- Drives the hollow input of a strain wave reducer that rolls a robot's forearm. 200 a year.
- Datum: the rear face of the reducer's input. The input has a 54 mm outside diameter, a 36 mm bore and six M4 threads, 4.5 mm deep, on a 45 mm circle. The reducer's fixed case starts 7 mm in front of this face.
- Belt: HTD 5M, 9 mm wide, its middle 7.5 mm behind the face. The 24-tooth motor pulley must turn 5/3 as fast as this one.
- The motor pulley has one flange, on the side away from the reducer. The belt is hung on this part first, from behind.
- A fixed-diameter liner of 33 mm passes through the middle and must not be touched.
- Peak torque 3.1 N m, up to 3,000 rpm, in a closed housing.

The speed ratio gives 24 x 5/3 = 40 teeth, 62.5 mm over the tips. One 68 mm flange on the reducer side is enough: the motor pulley's flange guards the other edge, and the open end lets the belt slip on.

A 54 mm recess, 3 mm deep, centres the pulley on the outside of the input. The flange then ends 4 mm short of the fixed case. The toothed face is 11 mm wide for the 9 mm belt, and the 35 mm bore clears the liner by 1 mm all round.

The screw threads are only 4.5 mm deep. Recesses 5 mm deep leave 8 mm under the heads, so M4 x 12 screws enter 4 mm without bottoming. Between recess and tooth root 2.8 mm of metal remains.

Peak belt pull is 3.1 / 0.032 m = 97 N, light for aluminium 6061. The part is turned from bar, drilled, and its grooves milled. Plain slots 3.2 mm wide would meet the tips in sharp edges and cut into the roots of the belt's teeth, which are rounded by about 0.4 mm. Both edges of all 40 grooves therefore have a radius of 0.4 mm, which leaves 0.9 mm of each tip at full height.

The model, in FreeCAD:

```python
"""Roll pulley."""

import math
import FreeCAD as App
import Part
from FreeCAD import Vector


def polar(radius, angle):
    return radius * math.cos(math.radians(angle)), radius * math.sin(math.radians(angle))


def ring(circle, count, start=0):
    return [polar(circle / 2, start + 360 * k / count) for k in range(count)]


LEAD_IN = 0.5
M4_CLEARANCE = 4.5
M4_COUNTERBORE = 7.6
J4_BORE = 36
J4_INPUT = 54
J4_INPUT_SCREWS = ring(45, 6)
BELT_PITCH = 5
BELT_LAND = 0.57
BELT_TOOTH = 2.06
BELT_GROOVE = 3.2
BELT_DRIVEN = 40
ROLL_PULLEY_D = round(BELT_DRIVEN * BELT_PITCH / math.pi - 2 * BELT_LAND, 2)
ROLL_PULLEY = [(68, -3, 2), (ROLL_PULLEY_D, 2, 13)], [(J4_INPUT, -3, 0), (J4_BORE - 1, 0, 13)]
TIP_ROUND = 0.4  # on both edges of each groove, for the roots of the belt's teeth


def turned(profile):
    """Revolves the corners of a profile in the XZ plane about the Z axis."""
    face = Part.Face(Part.makePolygon(profile + profile[:1]))
    return face.revolve(Vector(0, 0, 0), Vector(0, 0, 1), 360)


def stepped(outside, inside, edge=LEAD_IN):
    """The profile of a turned piece from its steps (diameter, from, to), with a lead-in on each outer corner."""
    wall = [Vector(d / 2, 0, z) for d, *ends in outside for z in ends]
    wall += [Vector(d / 2, 0, z) for d, *ends in inside for z in ends][::-1]
    profile = []
    for before, here, after in zip(wall[-1:] + wall, wall, wall[1:] + wall[:1]):
        a, b = here - before, after - here
        if a.cross(b).y < 0 and min(a.Length, b.Length) > 1.9 * edge:
            a.normalize()
            b.normalize()
            profile += [here - a * edge, here + b * edge]
        else:
            profile.append(here)
    return profile


def pulley_groove(teeth):
    """Radius at which the centre of a groove's round bottom lies."""
    return teeth * BELT_PITCH / (2 * math.pi) - BELT_LAND - BELT_TOOTH - 0.12 + BELT_GROOVE / 2


def cut_grooves(body, teeth, z0, z1):
    r = BELT_GROOVE / 2
    x = pulley_groove(teeth)
    a, b = Vector(x, r, z0), Vector(x, -r, z0)
    c, d = Vector(x + 2, -r, z0), Vector(x + 2, r, z0)
    bottom = Part.Arc(a, Vector(x - r, 0, z0), b).toShape()
    sides = [Part.makeLine(b, c), Part.makeLine(c, d), Part.makeLine(d, a)]
    groove = Part.Face(Part.Wire([bottom] + sides)).extrude(Vector(0, 0, z1 - z0))
    grooves = [groove.rotated(Vector(0, 0, 0), Vector(0, 0, 1), 360 * k / teeth) for k in range(teeth)]
    return body.cut(grooves).removeSplitter()


def make_roll_pulley():
    pulley = turned(stepped(*ROLL_PULLEY))
    pulley = cut_grooves(pulley, BELT_DRIVEN, 2, 13)  # HTD 5M

    tips = [e for e in pulley.Edges
            if isinstance(e.Curve, Part.Line)
            and abs(math.hypot(e.CenterOfMass.x, e.CenterOfMass.y) - ROLL_PULLEY_D / 2) < 0.01]
    pulley = pulley.makeFillet(TIP_ROUND, tips)

    holes = []
    for x, y in J4_INPUT_SCREWS:
        hole = Part.makeCylinder(M4_CLEARANCE / 2, 13, Vector(x, y, 0))
        counterbore = Part.makeCylinder(M4_COUNTERBORE / 2, 5, Vector(x, y, 13 - 5))
        holes.append(hole.fuse(counterbore))
    return pulley.cut(holes).removeSplitter()


result = make_roll_pulley()
Part.show(result)
```
